When a caster's brake is released, this spring must lift the brake leaf and, through it, the pedal, so that neither drags nor rattles. It sits round a 4 mm rivet, in a leaf window 6.5 mm wide. Measured from the rivet's axis at rest, it reacts against the underside of the fork's deck, 5 mm above and about 6 mm ahead, and pushes up under the leaf's edge 4.4 mm behind and 2.3 mm below. Braking turns the leaf almost 12 degrees against it. About 50 Nmm at rest is plenty for two light pressings. It gets splashed now and then, and 500,000 are needed yearly.

A torsion coil fits here because the rivet already gives it a core and both reaction points lie close by. I coil it from 0.9 mm stainless spring wire (301), which needs no coating against splashes.

The mean coil diameter is 5.4 mm: six times the wire, which coils easily, and 4.5 mm inside, so it stays loose on the 4 mm rivet. Just over four turns at 1 mm pitch take up about 5 mm, and the 6.5 mm window keeps them centred.

The rate is about 190,000 x 0.9^4 / (64 x 5.4 x 4.1) = 88 Nmm per radian. Wound 34 degrees on fitting, it gives some 52 Nmm at rest and 70 Nmm with the brake on, where the wire sees about 970 MPa before allowing for its curvature.

Both legs are straight, 7 mm to the deck and 5.5 mm to the leaf, so there are no hooks to form or to catch at assembly. The model shows the spring fitted, with the brake off and the legs 129 degrees apart. It must be coiled with them 163 degrees apart when free: those 34 degrees are the preload.

The model, in FreeCAD:

```python
"""Return spring, drawn as fitted with the brake off; free, its legs stand 34 degrees wider.

The z axis is the rivet's. The leg that bears on the deck leaves the coil at the x axis,
which in the caster points 74 degrees up from straight behind.
"""

import FreeCAD as App
import Part
from FreeCAD import Vector
from math import acos, asin, atan2, cos, degrees, hypot, radians, sin

LEAF_PIVOT = Vector(32.5, -18.5, 0)
DECK_Z = -11.5
FORK_T = 2
LEAF_RIVET = (4, 2.9, 5.7, 7)
LEAF_SLOPE = 52
ARM_UNDER = LEAF_RIVET[0] / 2 + 0.05
WINDOW_REAR = 4.5
WIRE_D = 0.9
COIL_R = 2.7
COIL_PITCH = 1
COILS = 4
DECK_LEG = 7
LEAF_LEG = 5.5


def polar(length, angle):
    return Vector(length * cos(radians(angle)), length * sin(radians(angle)), 0)


def bearing(v):
    return degrees(atan2(v.y, v.x))


SILL = Vector(WINDOW_REAR, ARM_UNDER, 0)
LEAF_LEG_ANGLE = bearing(SILL) - LEAF_SLOPE + degrees(acos((COIL_R + WIRE_D / 2) / SILL.Length))
DECK_LEG_ANGLE = 180 - degrees(asin((DECK_Z - FORK_T - WIRE_D / 2 - LEAF_PIVOT.y) / hypot(COIL_R, DECK_LEG)) + atan2(DECK_LEG, COIL_R))
COIL_ANGLE = 360 * COILS + DECK_LEG_ANGLE - LEAF_LEG_ANGLE
COIL_L = COIL_PITCH * COIL_ANGLE / 360

coil = Part.makeHelix(COIL_PITCH, COIL_L, COIL_R, 0, True).Edges[0]
start, end = coil.valueAt(coil.FirstParameter), coil.valueAt(coil.LastParameter)
deck_leg = Part.makeLine(start + polar(DECK_LEG, 90), start)
leaf_leg = Part.makeLine(end, end + polar(LEAF_LEG, -90 - COIL_ANGLE))
wire = Part.Wire([deck_leg, coil, leaf_leg])

profile = Part.Wire(Part.makeCircle(WIRE_D / 2, Vector(COIL_R, DECK_LEG, 0), Vector(0, -1, 0)))
spring = wire.makePipeShell([profile], True, True)

result = spring
Part.show(result)
```
